The flooded tailcone of a 200 m underwater vehicle is heavy at its end. A piece of buoyancy belongs on the rear face of the tail bulkhead, in the upper port quarter. Its lift there should be at least 0.45 kg in sea water.

Positions are from the hull's axis, looking at the bulkhead's rear face; "port" and "up" are in mm.

- The tail skin's inside radius is 157 at the bulkhead and 155 at 60 mm behind it.
- A fixed post, 20 mm in diameter, stands at 40 port, 45 up.
- A hose elbow reaches 23.5 port, at about 54 up.
- A frame channel on the port side, and screw heads beside it, reach 15 up.
- A moving actuator, 70 mm in diameter and in line with the post, begins 80 mm behind the bulkhead.
- The skin comes off for service; this piece stays.

12 a year.

Whatever the post, hose and channel leave free becomes foam. At 200 m it has to be a subsea grade; cross-linked PVC foam of 200 kg/m³ lifts 0.825 kg a litre.

The piece is a flat slice, 60 mm thick, which stops 20 mm short of the actuator's body. One outline cut through a slab makes it. The outer edge has a radius of 154, about 1 mm inside the skin where the cone is narrowest, so no tapered cut is needed.

The inner edge is stepped round the post. Near the centre the foam starts 27 mm to port and 60 up, which leaves 3.5 mm to the elbow and 4.6 above the post. Beyond 56 mm to port it comes down to 18 up, 3 mm over the channel. The step's inner corner has a radius of 10.5 mm for a 20 mm cutter.

The area is about 11,000 mm², so the piece holds 0.66 litres and lifts 0.54 kg. It is glued to the bulkhead by its flat face.

The part in CadQuery (millimetres):

```python
"""Cone foam."""

import cadquery as cq

HULL_R = 162
CONE_FOAM_R, CONE_FOAM_THICK, CONE_FOAM_STEP = 154, 60, ((-27, 60), (-56, 18))
FOAM_CORNER = 10.5


def make_cone_foam():
    """Glued behind the bulkhead, clear of the post and the hose elbow.

    From the hull's axis x runs to starboard, so port is minus, and y up; z runs aft from the middle of the slice, so the bulkhead's face is at z = -30.
    """
    (inner, high), (outer, low) = CONE_FOAM_STEP
    hull = cq.Workplane("XY").circle(CONE_FOAM_R).extrude(CONE_FOAM_THICK / 2, both=True)
    return (
        cq.Workplane("XY")
        .polyline([(inner, HULL_R), (-HULL_R, HULL_R), (-HULL_R, low), (outer, low), (outer, high), (inner, high)])
        .close()
        .extrude(CONE_FOAM_THICK / 2, both=True)
        .edges("|Z")
        .edges(cq.selectors.NearestToPointSelector((outer, high, 0)))
        .fillet(FOAM_CORNER)
        .intersect(hull)
    )


result = make_cone_foam()
```
